At the top of the milling head the spindle's end and its drawbar stand out through the lid and turn at up to 1,800 rpm. Cover them. The operator takes the cover off by hand at every tool change and puts it straight back, so he should need no tool. Heights count from the lid's top face. The lid has a 90 mm hole, and a bearing lies 16 mm down in it, which must not be touched. The spindle's end is 48 mm in diameter and rises to 29 mm; the drawbar's head, 44 mm in diameter, rises to 69 mm. An oil filler stands 110 mm from the spindle's axis. The head can be tilted 30 degrees either way, and the cover must stay on then too. Chips and coolant fly about. 150 a year.

The cap is a cup that simply rests on the lid. A spigot of 89.9 mm drops 15 mm into the 90 mm hole: it centres the cap, stops it from sliding off, and ends 1 mm above the bearing.

Inside it is 80 mm wide and 86 mm high. That leaves 16 mm round the turning spindle and 17 mm over the drawbar.

The rim that rests on the lid is 120 mm across, and the centre of mass lies about 45 mm above it. The cap would tip only beyond 50 degrees, so its own weight holds it at 30.

It is lifted many times a day, which decides for aluminium: 570 cm3 weigh 1.5 kg in 6061, and would weigh 4.5 kg in steel. As a round part it is turned from bar, which at 150 a year needs no mould. The outside tapers to 114 mm below a stepped top, and is painted.

CAD program (OpenSCAD, mm):

```openscad
// Drawbar cap. It is lifted off to change a tool.

$fn = 180;

corner_r = 4;      // rounded top edge
top_r = 54;
top_z = 93;

// Profile (r, z), revolved about z
module profile() {
    polygon(concat(
        [[40, -15], [44, -15], [44.95, -13], [44.95, 0], [60, 0], [57, 82], [54, 84]],
        [for (a = [0 : 5 : 90])
            [top_r - corner_r + corner_r * cos(a), top_z - corner_r + corner_r * sin(a)]],
        [[0, top_z], [0, 86], [40, 86]]
    ));
}

module cap() {
    rotate_extrude() profile();
}

cap();
```
